A robot's dust bin is emptied through a port in its floor, by suction from a dock below. We need the flap that shuts this port. Datum: the port's centre on the underside of the bin's floor; x right, y forward, z up.

The port is 19 mm (x) by 20 mm (y). A seal 1 mm thick when closed lies between floor and flap. The hinge is a 2 mm pin at y 16, z -2.7, held in two lugs of the bin whose inner faces are at x ±10.2. A coil spring, 3.6 mm across and 9 mm long, sits on the middle of the pin and closes the flap with 7.6 N mm. Its leg, at x 4.2, slopes back and down from the coil to y 9.8, z -4.5 when the flap is shut, and needs a face to push up on. The chute below is open from x -15.5 to 15.5 and y -14.5 to 20.

Cleaning suction of up to 20 kPa pulls the flap shut. Under the dock's suction it must swing 70 degrees and stop there. Grit passes at every emptying. 200,000 a year.

The flap has to stay flat against suction, yet open at a light pull. I mould it in ABS as a plate of 24 by 25 mm, 1.5 mm thick. It overlaps the port by 2.5 mm all round for the seal. At 20 kPa the plate bends over the 20 mm opening with about 0.75 × 0.02 × (20/1.5)² = 2.7 MPa.

The spring's 7.6 N mm, over the 16 mm from hinge to port centre, needs only 0.48 N to start it. Spread over 380 mm², that is 1.3 kPa from the dock.

Two knuckles, 4 mm wide, stand just inside the bin's lugs and leave the middle to the spring. A small rib underneath takes the spring's leg. Each knuckle has a tail that meets the bin's floor at 70 degrees, so the open flap stops without a separate part. Two pins in the mould form the hinge's bore.

CAD program (CadQuery, mm):

```python
"""Emptying flap. The robot's suction and a spring hold it shut, and the dock's suction pulls it open.
The brief's datum, the port's centre on the underside of the bin's floor, lies at (-38.5, 114, 57) here; the axes point the same way."""

import math
import cadquery as cq

DRAFT = 0.5
bin_x = (-91, 24)
bin_z = (57, 88.3)
chute_box = (-48, -29, 104, 124)
flap_hinge = (130, 54.3)
flap_swing = 70


def polar(r, angle, x=0, y=0):
    return x + r * math.cos(math.radians(angle)), y + r * math.sin(math.radians(angle))


flap_x = sum(chute_box[:2]) / 2
flap_y = sum(chute_box[2:]) / 2
flap_w = chute_box[1] - chute_box[0] + 2 * 2.5
flap_l = chute_box[3] - chute_box[2] + 2 * 2.5
flap_z = bin_z[0] - 2.5
hinge_pin_d = 2
knuckle_r = 2.1


def knuckle(x0, x1, at, root, foot=knuckle_r - 0.4):
    """A hinge's lug round a pin at (y, z), drafted away from it, with its foot at the point root."""
    (y, z), (v, w) = at, root
    a = 180 - math.degrees(math.acos((knuckle_r - foot) / (y - v)))
    body = (
        cq.Workplane("YZ", origin=(x0 - 1, 0, 0))
        .moveTo(*polar(knuckle_r, -a, y, z))
        .threePointArc((y + knuckle_r, z), polar(knuckle_r, a, y, z))
        .lineTo(*polar(foot, a, v, w))
        .threePointArc((v - foot, w), polar(foot, -a, v, w))
        .close()
        .extrude(x1 - x0 + 2)
    )
    sides = (
        cq.Workplane("XY")
        .rect(x1 - x0, 40)
        .extrude(8, taper=DRAFT)
        .mirror("XY", union=True)
        .translate(((x0 + x1) / 2, y, z))
    )
    return body.intersect(sides)


y, z = flap_hinge
flap = (
    cq.Workplane("XY", origin=(flap_x, flap_y, flap_z))
    .rect(flap_w, flap_l)
    .extrude(1.5)
    .edges("|Z")
    .fillet(3)
)

# the spring's leg bears on this rib
rib = cq.Workplane("XY", origin=(flap_x, y - 6.25, flap_z - 1.2)).rect(12, 1.5).extrude(2.2)
flap = flap.union(rib)

u, v = polar(3.4, math.degrees(math.asin((bin_z[0] - z) / 3.4)) - flap_swing, y, z)
tail = [(y, z - 1.9), (u - 0.5, v - 0.8), (u, v), (y, z + 1.5)]  # it meets the bin's floor when the flap is open
for x in (flap_x - 10, flap_x + 6):
    flap = flap.union(knuckle(x, x + 4, flap_hinge, (y - 4, z)))
    flap = flap.union(cq.Workplane("YZ", origin=(x + 0.1, 0, 0)).polyline(tail).close().extrude(3.8))

pin_hole = (
    cq.Workplane("YZ", origin=(bin_x[0], y, z))
    .circle((hinge_pin_d + 0.15) / 2)
    .extrude(bin_x[1] - bin_x[0])
)

result = flap.cut(pin_hole)
```
